The telescopic lance on a cleaning drone is locked by a cam lever, which pulls on an M4 bolt. Design the piece that the bolt screws into and that the lever turns on.

- The lever is nylon, 16 mm wide, with a central slot 4.6 mm wide for the bolt.
- Its cam is 17 mm in diameter. The lever turns about an axis 2 mm off the cam's centre, and this piece lies on that axis.
- The bolt crosses the axis at a right angle, in the middle of the lever's width. Users turn it to set the grip, so its tip may pass through.
- The locked bolt pulls with 250 N. The lever swings 90 degrees.

It gets wet, is never oiled, and must not seize on a stainless bolt. One per aircraft, 60 a year.

A stainless bolt turned often in a stainless thread can seize, so this is free-cutting brass, C360. It also turns well in nylon without oil. The piece is turned from bar, then cross-drilled and tapped in a jig.

The diameter is 7 mm. On its thin side the cam has 8.5 − 2 = 6.5 mm of radius, so about 3 mm of nylon remains round the nut. The length is 16 mm, the lever's full width, which spreads the load on both sides of the slot.

The M4 thread passes through the middle and is up to 7 mm long. The bolt's tip can come out on the far side as the grip is set.

With 125 N on each side, 5.15 mm from the centre, the bending at the hole is 0.64 N m. The section left there has about 7.3 mm³, so the stress is 88 MPa, which brass bears. Chamfers of 0.4 mm help it into the lever.

The part in FreeCAD (millimetres):

```python
"""Barrel nut."""

import FreeCAD as App
import Part
from FreeCAD import Vector

LEVER_W = 16
BARREL_D = 7


def rod(start, end, d):
    """A round boss or hole between two points."""
    way = Vector(end) - Vector(start)
    return Part.makeCylinder(d / 2, way.Length, Vector(start), way)


part = Part.makeCylinder(BARREL_D / 2, LEVER_W, Vector(0, 0, -LEVER_W / 2))
part = part.makeChamfer(0.4, [e for e in part.Edges if isinstance(e.Curve, Part.Circle)])
part = part.cut(rod((0, -BARREL_D, 0), (0, BARREL_D, 0), 4))

result = part
Part.show(result)
```
